We need the front cover between the wheels of a toy robot. It hides a sensor board and carries a lamp lens and a dark sensor block.

From the middle of the axle (x right, u forward, w up the body, mm; u and w lean back 14° with the body, whose underside is 5.5 above the ground):

- the tyres' inner faces are at x ±28.8, and the tyres reach 29 from the axle;
- the frame and floor end at u 10; the frame's screw lugs are there at x ±20, w 14, and over each a tongue, 6 wide, runs on to u 12.5 at w 23.05 to 24.65, to carry the cover;
- the board's front face is at u 10, with screw holes at x ±11.5, w -10, and it reaches up to w 23.5;
- the sensor block is 32.6 wide and runs from w -16.3 down to the lower edge;
- the lens is an oblong, 9 x 5.4, at w 19, with a flange behind the wall, 1 thick and 1 wider all round;
- the display starts above w 31.

The floor curves up into it: radius 17.5 about u 4.5, w -7.3. Children handle it. Build rate: 5,000 a year.

A shallow box open to the rear does the job: 52 mm wide, 12 mm deep, with 2 mm ABS walls. It leaves nearly 3 mm to each tyre. The underside is an arc of 17.5 mm radius that carries on the floor's curve, and the outer edges are rounded 2.5 mm, 5 mm at the top, for small hands.

Everything inside points rearward, so a two-plate mould parted at the seam makes it without slides. Two bosses meet the frame's lugs and two take the board. The top wall, whose inner face is at w 24.8, clears the frame's tongues by 0.15 mm and rests on them when it is pushed down. A pair of thin props stands ahead of the board's upper end, which has no screws. The opening for the sensor block runs out through the lower edge, and the lens opening has 0.15 mm of play a side.

The lens's flange reaches w 22.7, but the 3 mm corner inside the top wall starts at w 21.7 and would stand 0.16 mm in its way. So the front wall's inner face is flat at u 20 over 11.3 x 7.7 mm round the lens's middle, which gives the flange 0.15 mm of play a side and still leaves over 1.8 mm of wall.

CAD program (build123d, mm):

```python
"""Nose, drawn from the middle of the axle: y is the brief's w, z is its u, and x runs left."""

import math
from functools import cache
from build123d import *

LEAN = 14
SIN, COS = math.sin(math.radians(LEAN)), math.cos(math.radians(LEAN))
SIDES = (1, -1)
DRAFT = 0.6
GAP = 0.15  # a side, between two pieces that nest
PILOT_D = 1.8
PILOT_DEPTH = 5.7
BOSS_D = 4.8
WHEEL_R = 29
FLOOR = 5.5
NOSE_HALF, NOSE_FRONT, NOSE_TOP, NOSE_TOP_R, NOSE_EDGE_R, NOSE_WALL = 26, 22, 26.8, 5, 2.5, 2
CHIN_R, NOSE_SEAM = 17.5, 10
CHIN_U = NOSE_FRONT - CHIN_R
CHIN_W = (FLOOR + CHIN_R - WHEEL_R - CHIN_U * SIN) / COS
SURROUND_HALF = 16.3
SURROUND_TOP = -16.3
SURROUND_LOW = -23.4
LAMP_W, LAMP_SIZE = 19, (9, 5.4)
NOSE_SCREWS = [(side * 20, 14) for side in SIDES]
NOSE_BOARD_SCREWS = [(side * 11.5, -10) for side in SIDES]


def slope(angle):
    return math.tan(math.radians(angle))


LUG_LEAN = slope(DRAFT) * (NOSE_TOP - NOSE_SCREWS[0][1])  # the draft of the frame's lugs, at the nose's screws


def block(x0, x1, y0, y1, wide, narrow, r=0, draft=DRAFT):
    """A drafted block that has these sizes at z = wide and narrows toward z = narrow."""
    with BuildPart() as p:
        for z, less in ((wide, 0), (narrow, slope(draft) * abs(narrow - wide))):
            width, depth = abs(x1 - x0) - 2 * less, abs(y1 - y0) - 2 * less
            with BuildSketch(Plane.XY.offset(z)):
                with Locations(((x0 + x1) / 2, (y0 + y1) / 2)):
                    if not r:
                        Rectangle(width, depth)
                    elif 2 * (r - less) < width - 1e-6:
                        RectangleRounded(width, depth, r - less)
                    else:
                        SlotOverall(depth, width, rotation=90)
        loft(ruled=True)
    return p.part


def boss(x, y, root, tip, d=BOSS_D, draft=DRAFT):
    """A round post of diameter d at its tip, which widens toward its root."""
    way = math.copysign(1, tip - root)
    return Solid.make_cone(d / 2 + slope(draft) * abs(tip - root), d / 2, abs(tip - root), Plane((x, y, root), z_dir=(0, 0, way)))


def pilot(x, y, mouth, way, depth=PILOT_DEPTH, d=PILOT_D):
    """The hole for a thread-forming screw, with its lead-in."""
    lead_in = Solid.make_cone(d / 2 + 0.35, d / 2 - 0.15, 0.5, Plane((x, y, mouth - way * 0.1), z_dir=(0, 0, way)))
    return lead_in + boss(x, y, mouth, mouth + way * depth, d - slope(DRAFT) * depth)


@cache
def nose_body(inset, back=NOSE_SEAM):
    r, front, top = CHIN_R - inset, NOSE_FRONT - inset, NOSE_TOP - inset
    with BuildPart() as p:
        with BuildSketch(Plane.YZ) as profile:
            with Locations((CHIN_W, CHIN_U)):
                Circle(r)
            Polygon((CHIN_W, 0), (top + slope(DRAFT) * NOSE_SEAM, 0), (top - slope(DRAFT) * (front - NOSE_SEAM), front), (CHIN_W, front), align=None)
            fillet(profile.vertices().group_by(Axis.Y)[-1].sort_by(Axis.X)[-1], NOSE_TOP_R - inset)
        extrude(amount=NOSE_HALF + 1, both=True)
        split(bisect_by=Plane.XY.offset(back - 3), keep=Keep.TOP)
        for side in SIDES:
            split(bisect_by=Plane((side * (NOSE_HALF - inset), 0, NOSE_SEAM), z_dir=(side, 0, slope(DRAFT))), keep=Keep.BOTTOM)
        fillet([e for e in p.edges() if abs(e.center().X) > 1 and e.center().Z > back - 2], NOSE_EDGE_R - inset)
        split(bisect_by=Plane.XY.offset(back), keep=Keep.TOP)
    return p.part


def lamp_outline(u, grow=0.0):
    with BuildSketch(Plane.XY.offset(u)) as outline:
        with Locations((0, LAMP_W)):
            SlotOverall(LAMP_SIZE[0] + 2 * grow, LAMP_SIZE[1] + 2 * grow)
    return outline.sketch


inside = NOSE_FRONT - NOSE_WALL
with BuildPart() as p:
    add(nose_body(0))
    add(nose_body(NOSE_WALL, NOSE_SEAM - 1), mode=Mode.SUBTRACT)
    add(block(-SURROUND_HALF - GAP, SURROUND_HALF + GAP, SURROUND_LOW - 5, SURROUND_TOP + GAP, NOSE_SEAM, NOSE_FRONT, 2 + GAP), mode=Mode.SUBTRACT)
    extrude(lamp_outline(inside, 1 + GAP), amount=-1, mode=Mode.SUBTRACT)  # a flat for the lens's flange, cut into the corner under the top wall
    extrude(lamp_outline(inside, GAP), amount=NOSE_WALL, mode=Mode.SUBTRACT)
    # bosses for the frame and the board, and two props ahead of the board's upper end
    for places, tip in ((NOSE_SCREWS, NOSE_SEAM - LUG_LEAN), (NOSE_BOARD_SCREWS, NOSE_SEAM)):
        add([boss(x, w, inside + 0.5, tip, BOSS_D - 0.4) for x, w in places])
        add([pilot(x, w, tip, 1, inside - tip - 0.3) for x, w in places], mode=Mode.SUBTRACT)
    add([boss(side * 12, 12, inside + 0.5, NOSE_SEAM, 1.8) for side in SIDES])

result = p.part
```
